Design a punch for slots of 47.63 x 6.35 mm in sheet steel and aluminium. It is clamped in a press tool and sharpened on its face. Heights run from its back.

- Load: 200 kN on the back, up to 400 times a minute.
- Tip at 56.6 mm when new; 7.6 mm may be ground away, and the slot may shrink by no more than 0.05 mm.
- Housing bore 52 mm.
- M12 drawbolt, entering 13.5 mm.
- Key in the back, square to the slot's long side: 6.32 mm wide, 4 mm high, from radius 20.5 outward. Its screw head, 5.5 mm wide and 3 mm high, is at radius 17.
- Stripper, at its nearest: a 49 mm cavity begins at 13.4 mm and ends at 31.4 mm, where only the blade passes.
- Two 3 mm slug ejectors, 14.3 mm each side of the centre.
- 1,500 a year, plus spares.

The edge decides the steel: M2 at 61 HRC. The blank is turned and tapped, the blade and key slot are milled, and the piece is hardened and ground.

From the back, a 51.97 mm body guides it in the housing. It is 12 mm high, so it stops 1.4 mm short of the stripper. A 48.5 mm nose follows, which enters the cavity, and ends at 28 mm. The blade grows out of it with a 2 mm radius, again 1.4 mm clear.

Less the ejector holes, the blade has about 285 mm², so 200 kN makes 700 MPa, well within hardened M2. The holes are 15 mm deep and outlast the sharpening.

Opposite flanks close by 0.25 degrees toward the root, so that the blade frees itself from the sheet. Grinding 7.6 mm away then costs 0.033 mm of slot size.

The key's slot is 4.5 mm deep and 6.33 mm wide. The thread is tapped 17 mm deep, beyond the bolt's reach.

The part in CadQuery (millimetres):

```python
"""Punch."""

from math import radians, sqrt, tan
import cadquery as cq

EDGE = 0.5  # chamfer on turned edges
ROOT_R = 0.5  # in notches, slots and steps of hardened pieces
GUIDE_L = 97
BORE_D = 52
RECESS_H = 7
KEYWAY_W = 6.35
STRIPPER_H = 26
BLADE_L = 47.63
BLADE_W = 6.35
DISC_FREE, DISC_PRELOAD = 6.2, 0.6  # height and preload of each disc spring in the press tool
DISC_FITTED = DISC_FREE - DISC_PRELOAD
DISCS = 12
SEAT_T = 11.3
HEAD_H = 13.5
UPPER_L = 124
LOWER_T = 25.6
BOLT_D = 12
KEY_W = KEYWAY_W - 0.03
KEY_H = 8
KEY_END = 13
KEY_SLOT_W, KEY_RUN_OUT_D = KEY_W + 0.01, 8  # ground
PUNCH_D, PUNCH_BODY_H, NOSE_D, NOSE_H, BLADE_ROOT_R = BORE_D - 0.03, 12, 48.5, 28, 2
PUNCH_KEY_DEEP, BOLT_TAPPED, BOLT_CORE, BOLT_DRILLED = KEY_H / 2 + ROOT_R, 17, 10.2, 20.5
BACK_TAPER = 0.25  # degrees between opposite flanks of the blade
PUNCH_SET_BACK = 1.4
EJECTOR_D, EJECTOR_X = 3, 14.3  # holes for slug ejectors
EJECTOR_DEEP = 15  # outlasts the sharpening
Z_DISCS = HEAD_H + SEAT_T
Z_GUIDE = Z_DISCS + DISCS * DISC_FITTED
Z_STRIPPER = Z_GUIDE + GUIDE_L - RECESS_H
SPARE = 0.4  # what the press tool can still be shortened by
Z_PUNCH = UPPER_L + SPARE + LOWER_T
HEIGHT = Z_STRIPPER + STRIPPER_H
PUNCH_H = HEIGHT - PUNCH_SET_BACK - Z_PUNCH


def blind_hole(d, depth, core, drilled):
    """The tool for a hole down from the origin, with the drill's depth and point under it."""
    point = 0.3 * core
    steps = [(d / 2, -depth), (core / 2, -depth)] if core < d else []
    return (
        cq.Workplane("XZ")
        .polyline([(0, 0), (d / 2, 0), *steps, (core / 2, -drilled), (0, -drilled - point)])
        .close()
        .revolve(360, (0, 0), (0, 1))
    )


def key_slot(depth):
    """The tool for the key slot, up from the origin, with its run-out and rounded root."""
    half, run_out_r = KEY_SLOT_W / 2, KEY_RUN_OUT_D / 2
    neck = KEY_END + sqrt(run_out_r**2 - half**2)
    end = KEY_END + BORE_D / 2
    return (
        cq.Workplane("XY")
        .moveTo(-half, end)
        .lineTo(-half, neck)
        .threePointArc((0, KEY_END - run_out_r), (half, neck))
        .lineTo(half, end)
        .close()
        .extrude(depth)
        .faces(">Z")
        .edges()
        .fillet(ROOT_R)
    )


root = NOSE_H + BLADE_ROOT_R
taper = (PUNCH_H - root) * tan(radians(BACK_TAPER / 2))
punch = (
    cq.Workplane("XY")
    .circle(PUNCH_D / 2)
    .extrude(PUNCH_BODY_H)
    .edges("%CIRCLE")
    .chamfer(EDGE)
    .faces(">Z")
    .workplane()
    .circle(NOSE_D / 2)
    .extrude(PUNCH_H - PUNCH_BODY_H)
)

for plane, half in (("YZ", BLADE_W / 2), ("XZ", BLADE_L / 2)):  # the blade's flanks and ends
    flank = (
        cq.Workplane(plane)
        .moveTo(half + NOSE_D, NOSE_H)
        .lineTo(half + BLADE_ROOT_R, NOSE_H)
        .tangentArcPoint((half, root), relative=False)
        .lineTo(half - taper, root)
        .lineTo(half, PUNCH_H)
        .lineTo(half + NOSE_D, PUNCH_H)
        .close()
        .extrude(NOSE_D, both=True)
    )
    punch = punch.cut(flank).cut(flank.rotate((0, 0, 0), (0, 0, 1), 180))

punch = punch.cut(key_slot(PUNCH_KEY_DEEP))

bolt_hole = blind_hole(BOLT_D, BOLT_TAPPED, BOLT_CORE, BOLT_DRILLED)
punch = punch.cut(bolt_hole.rotate((0, 0, 0), (1, 0, 0), 180))

ejector_hole = blind_hole(EJECTOR_D, EJECTOR_DEEP, EJECTOR_D, EJECTOR_DEEP)
for x in (-EJECTOR_X, EJECTOR_X):
    punch = punch.cut(ejector_hole.translate((x, 0, PUNCH_H)))

result = punch
```
